Our ROV's gripper has two jaws, one of three fingers and one of two, that pass between each other. All five fingers are the same part, so we need 30 a year.

Datum: the pivot pin's centre, x outward from the gripper's middle, y towards the tip. The pivot is a fixed 12 mm pin, 47 from the middle; the finger swings on it with a polymer bush, 14 outside and 10 long. A second 12 mm pin, at (−32, 11), drives the jaw and must sit tight in the finger. The fingers are layered at 13 mm pitch. The palm's floor lies 40 behind the pivot.

Closed, with the jaws turned 17° inward from this position, the fingers must hold a 19 mm round bar on the gripper's middle line, about 107 from the pivot. Turning a stiff valve puts up to 1.8 kN on a finger there. Sea water, sand and rock.

The finger is a flat profile that scrapes on rock, so it is laser-cut from 12.7 mm 316 plate with no coating to lose. The plate is ground to 12, which leaves 1 mm between layers at the 13 mm pitch, and the pin holes are drilled and reamed in a jig.

A 20 mm notch, centred at (−16.5, 106), comes to the middle line when the jaw turns 17° inward, and the opposite jaw closes the other half of the bar. About 12 mm of steel stays behind it. Beyond the notch the finger narrows to a tip at about y 143 for picking things up.

Just above the drive lever the finger is about 33 wide. There 1.8 kN × 79 mm gives 142 N m, or 65 MPa, well under the yield of 205. The pivot's eye is 14 for the bush, and the drive pin's hole is 0.03 under 12, so that pin is pressed in.

CAD program (CadQuery, mm):

```python
"""Finger."""

import cadquery as cq

PIN_TIGHT = 0.03
FINGER_T = 12
LEVER = (32, 11)
JAW_PIN = 12
BUSH_WALL = 1
JAW_EYE = JAW_PIN + 2 * BUSH_WALL  # H7; a bush pressed in has an E10 bore, 0.01 to 0.10 over its m6 pin
FINGER_OUTLINE = [(-46, 4, 10), (-12, -16, 20), (16, -14, 14), (24, 50, 45), (6, 112, 40), (-17, 144, 3), (-24, 138, 2), (-10, 104, 25), (-4, 58, 30), (-12, 24, 10), (-39, 25, 10)]
FINGER_NOTCH = (-16.5, 106, 20)  # x, y, diameter: the jaws close on the 19 mm bar of an ISO 13628-8 T-handle here


finger = cq.Workplane("XY").polyline([c[:2] for c in FINGER_OUTLINE]).close().extrude(FINGER_T)
for x, y, radius in FINGER_OUTLINE:
    corner = cq.selectors.NearestToPointSelector((x, y, FINGER_T / 2))
    finger = finger.edges("|Z").edges(corner).fillet(radius)

finger = (
    finger.faces(">Z").workplane(origin=(0, 0, FINGER_T))
    .pushPoints([FINGER_NOTCH[:2]]).hole(FINGER_NOTCH[2])
    .pushPoints([(0, 0)]).hole(JAW_EYE)
    .pushPoints([(-LEVER[0], LEVER[1])]).hole(JAW_PIN - PIN_TIGHT)
)

result = finger
```
